- Rear door of a steel control box with 24 V and mains inside. It closes flush with the box's back and opens outwards by 90°.
- Datum: the opening's lower corner on the hinge side, in the outer face of the back.
- Opening: 223 wide, 332 high, in sheet of 1.5.
- Pivots: shoulders of 5, on an upright axis 8 in from the hinge edge and 7 deep. The lower one's washer carries the door 1.5 above the opening's lower edge.
- Lock: an M4 screw comes in level from the latch side, 166 up and 7 deep, and its end must hold the door.
- A stay, 5 thick, will be welded under the door's top.
- An M4 press-in earth stud goes in at the bottom, 40 from the hinge edge, 8.5 deep.
- 120 a year.

A flat panel has nowhere to put pivots that act 7 mm deep, so the door is a shallow tray. Its panel is 219 × 329 mm, with gaps of 2.5 mm at the hinge edge and 1.5 mm elsewhere, and has 14 mm lips at top, bottom and latch side. It is laser cut from 1.5 mm DC01, folded three times and powder coated once the stay is on. For the coat all four holes are plugged, and a ring of 10 mm round the earth hole is masked on the inside, so that the stud and its lug meet bare steel.

The 5.2 mm pivot holes lie in the middle of the top and bottom lips, with 4.4 mm of lip on either side. The latch lip has a 5 mm hole for the lock screw's end, and the bottom lip a 4 mm one for the earth stud. They lie close to the folds, so they are drilled.

The hinge edge is tight. With a gap of 1.5 mm there too, the panel's corner would be 6.5 mm beside the axis and 7 mm behind it, a radius of 9.55 mm. Where it passes the inner face of the box's back it would stand 7.8 mm out, and the opening's edge is at 8 mm, so it would clear by only 0.2 mm in bare metal. Powder adds about 0.08 mm to each of the two edges, and the pivots have 0.1 mm of play to either side, 0.26 mm in all, so such a door could rub. The gap at the hinge edge is therefore 2.5 mm, which puts the corner 5.5 mm beside the axis. It passes the inner face at 7.0 mm and comes nearest to the opening's edge a little further in. There the corner's radius is 8.90 mm and the edge lies 9.71 mm from the axis, so it clears by 0.8 mm in bare metal, and by 0.55 mm after coat and play. The pivot holes keep 2.9 mm of lip toward this edge.

The model, in CadQuery:

```python
"""Door. Origin at the box's lower front corner on the latch side; x runs to the hinge side, y to the back, z up.
The brief's datum lies at (240, 146, 17)."""

import cadquery as cq

SHEET = 1.5
BEND_R = 1.5
BOX_W = 257
BOX_D = 146
BOX_H = 366
BOX_FLANGE = 17
DOOR_GAP, DOOR_LIP = 1.5, 14
HINGE_GAP = 2.5  # wider, so that the panel's corner swings clear of the opening's edge
DOOR_EDGE = BOX_FLANGE + DOOR_GAP
PIVOT_IN, PIVOT_DEEP = 8, 7  # door pivot from the flange's edge and the back
DOOR_PIVOT = (BOX_W - BOX_FLANGE - PIVOT_IN, BOX_D - PIVOT_DEEP)
PIVOT_HOLE = 5.2
DOOR_BOLT_HOLE = 5
EARTH_HOLE = 4
DOOR_EARTH_X = 200


def block(x, y, z):
    """A box over a span of each axis."""
    return cq.Workplane("XY", origin=(x[0], y[0], z[0])).box(
        x[1] - x[0], y[1] - y[0], z[1] - z[0], centered=False
    )


DOOR_EARTH = (DOOR_EARTH_X, DOOR_PIVOT[1] - 1.5, DOOR_EDGE)

left, right, low, high, lip = DOOR_EDGE, BOX_W - BOX_FLANGE - HINGE_GAP, DOOR_EDGE, BOX_H - DOOR_EDGE, BOX_D - DOOR_LIP
relief = SHEET + BEND_R + 0.1

# Back sheet with the lips at the bottom and the top
channel = (
    block((left + relief, right), (lip, BOX_D), (low, high))
    .edges("|X and >Y")
    .fillet(BEND_R + SHEET)
    .cut(
        block((left + relief, right), (lip, BOX_D - SHEET), (low + SHEET, high - SHEET))
        .edges("|X and >Y")
        .fillet(BEND_R)
    )
)

# Back sheet with the lip at the left
side = (
    block((left, right), (lip, BOX_D), (low + relief, high - relief))
    .edges("|Z and >Y and <X")
    .fillet(BEND_R + SHEET)
    .cut(
        block((left + SHEET, right), (lip, BOX_D - SHEET), (low + relief, high - relief))
        .edges("|Z and >Y and <X")
        .fillet(BEND_R)
    )
)

pivot_holes = cq.Workplane("XY", origin=(*DOOR_PIVOT, 0)).circle(PIVOT_HOLE / 2).extrude(BOX_H)
earth_hole = cq.Workplane("XY", origin=DOOR_EARTH).circle(EARTH_HOLE / 2).extrude(SHEET)
bolt_hole = (
    cq.Workplane("YZ", origin=(left, DOOR_PIVOT[1], BOX_H / 2))
    .circle(DOOR_BOLT_HOLE / 2)
    .extrude(SHEET)
)

result = channel.union(side).cut(pivot_holes).cut(earth_hole).cut(bolt_hole)
```
